- A round ear for each side of a serving robot's head, seen by guests at close range. It should look and feel like metal.
- Seat: a flat face 72 mm across on the head's plastic shell, 100 mm from the head's middle plane. In front the curved shell rises up to 2 mm past it, cut back to 72.4 mm across; behind, it falls about 5 mm short of it.
- In the seat is a round hole, 60.2 mm across and open to the inside.
- The shell's front and back halves meet on a vertical line through the seat's centre. The front half must still come off forwards.
- The neck's servo lifts the head, so weight counts.
- No load beyond handling and wiping.
- 40 a year, both sides alike.

Since the piece is round and should look and feel like metal, I turn it from 6061 bar and paint it dark. The disc is 72 mm across, which covers the seat and its seam and leaves 0.2 mm to the shell where that rises beside it.

A 60 mm spigot, 4 mm long, centres it in the hole. It is glued to the back half only, so the front half can slide away from it.

The rim is 6 mm high, so it stands proud of the shell all round. A flat ring 6 mm wide frames a shallow dome that rises to 13 mm. Solid, that would be a heavy ornament, so a hollow 54 mm across and 9 mm deep is bored from behind. It takes out about 56 g and leaves 8 mm of metal in the middle.

CAD program (CadQuery, mm):

```python
"""Ear. z = 0 is the seat's face, 100 mm from the head's middle plane, and z points out of the head."""

import math

import cadquery as cq

EAR_D = 72
EAR_T = 13
EAR_SPIGOT = 60
EAR_RING = 6
r = EAR_D / 2
rim = EAR_T - 7
crown = EAR_T
spigot = EAR_SPIGOT / 2
spigot_long = 4
pocket = EAR_SPIGOT / 2 - 3
pocket_deep = 9
flat = EAR_RING

low = -spigot_long

# The crown is a spherical cap, level at the axis.
dome_r = ((r - flat) ** 2 + (crown - rim) ** 2) / (2 * (crown - rim))
half = math.asin((r - flat) / dome_r) / 2
dome_mid = (dome_r * math.sin(half), crown - dome_r * (1 - math.cos(half)))

cap = (
    cq.Workplane("XZ")
    .polyline(
        [
            (0, crown),
            (0, low + pocket_deep),
            (pocket, low + pocket_deep),
            (pocket, low),
            (spigot - 0.4, low),
            (spigot, low + 0.4),
            (spigot, 0),
            (r, 0),
            (r, rim),
            (r - flat, rim),
        ]
    )
    .threePointArc(dome_mid, (0, crown))
    .close()
    .revolve(360, (0, 0, 0), (0, 1, 0))
)

result = cap
```
